We need the lid of a round touch control on a household robot: the face that people touch and through which a status lamp shines.

It closes a ring whose flat rim is the datum. The ring's bore has a radius of 35.5 mm, and its rim is flat out to radius 36.6. A rib 1.4 mm wide stands in the bore at the front, from radius 33 outward, up to 0.2 mm below the rim.

An opal light guide is glued underneath: a plate 30 mm across, with a power symbol standing 1.6 mm above the rim's level. The symbol's ring has radius 10 and a stroke of 1.7, is centred 1 mm behind the axis, and is open over 76° at the front. Its bar, equally wide, runs from 2 behind the axis to 13 ahead. Touch is sensed through the guide. The face is to be silver, and we use 100,000 a year.

The symbol must end flush with the face, and that sets the disc's thickness at 1.6 mm. Its window is 0.05 mm larger all round than the guide's symbol, so the guide drops in and little light leaks past.

The ring of the window is open at the front, which leaves a bridge of about 4.4 mm on each side of the bar. The middle of the disc therefore stays attached.

The disc has a radius of 36.3 mm and lies wholly on the flat of the rim. Below it a spigot of radius 35.4, 1.3 thick and 2 deep, centres it in the bore and gives the glue a wall. A slot 1.6 mm wide passes the rib and sets the symbol upright.

ABS is moulded and then sprayed silver. The paint must be a non-conductive silver: a conductive metallic coat would screen the touch or spread it over the whole face. The upper edge is rounded by 1 mm for the finger.

The model, in build123d:

```python
"""Turret cap, which closes the ring. Heights count from the ground under the robot: the ring's rim, the datum, lies at z = 66.4. The front is +y."""

from build123d import *

DRAFT = 0.6
WALL = 2  # of the ring that the cap closes
THIN = 1.6  # inner walls and small mouldings
RIB = 1.4
HEIGHT = 68
TURRET_R = 37.5
CAP_R = 36.3
Z_RIM = HEIGHT - THIN
SYMBOL_R, SYMBOL_W, SYMBOL_GAP, SYMBOL_Y = 10, 1.7, 38, -1  # lamp window: ring, stroke, half of its gap, its centre
SYMBOL_BAR = (-2, 13)


def oblong(x0, x1, y0, y1, corner=0, grow=0):
    with BuildSketch() as plan:
        with Locations(((x0 + x1) / 2, (y0 + y1) / 2)):
            Rectangle(abs(x1 - x0) + 2 * grow, abs(y1 - y0) + 2 * grow)
        if corner:
            fillet(plan.vertices(), corner + grow)
    return plan.sketch


def prism(plan, z0, z1, draft=DRAFT):
    """A plan extruded from z0 to z1; the draft narrows it on the way."""
    faces = [face if face.normal_at().Z > 0 else -face for face in plan.faces()]
    solids = [Solid.extrude_taper(face, (0, 0, abs(z1 - z0)), draft) if draft else Solid.extrude(face, (0, 0, abs(z1 - z0))) for face in faces]
    return Compound([(solid if z1 > z0 else solid.mirror(Plane.XY)).moved(Location((0, 0, z0))) for solid in solids])


def pocket(plan, z0, z1, draft=DRAFT):
    add(prism(plan, z0, z1, draft), mode=Mode.SUBTRACT)


def turned(*profile):
    """A body of revolution about z, from points (r, z); a third number rounds that corner."""
    with BuildPart() as body:
        with BuildSketch(Plane.XZ) as section:
            with BuildLine():
                Polyline(*[point[:2] for point in profile], close=True)
            make_face()
            for r, z, *radius in profile:
                if radius and radius[0]:
                    fillet(section.vertices().sort_by_distance((r, z, 0))[0], radius[0])
        revolve(axis=Axis.Z)
    return body.part


def symbol(grow=0):
    """The window through which the status lamp shines."""
    with BuildSketch() as plan:
        with Locations((0, SYMBOL_Y)):
            SlotArc(Edge.make_circle(SYMBOL_R, start_angle=90 + SYMBOL_GAP, end_angle=450 - SYMBOL_GAP), SYMBOL_W + 2 * grow)
        SlotCenterPoint((0, sum(SYMBOL_BAR) / 2), (0, SYMBOL_BAR[1] - SYMBOL_W / 2), SYMBOL_W + 2 * grow)
    return plan.sketch


spigot, foot = TURRET_R - WALL - 0.1, Z_RIM - 2
with BuildPart() as cap:
    add(turned((0, HEIGHT), (CAP_R, HEIGHT, 1), (CAP_R, Z_RIM), (spigot, Z_RIM), (spigot, foot + 0.3), (spigot - 0.3, foot), (spigot - 1.3, foot), (spigot - 1.3, Z_RIM), (0, Z_RIM)))
    pocket(oblong(-RIB / 2 - 0.1, RIB / 2 + 0.1, spigot - 3, CAP_R), foot, Z_RIM, 0)
    pocket(symbol(0.05), Z_RIM, HEIGHT, 0)

result = cap.part
```
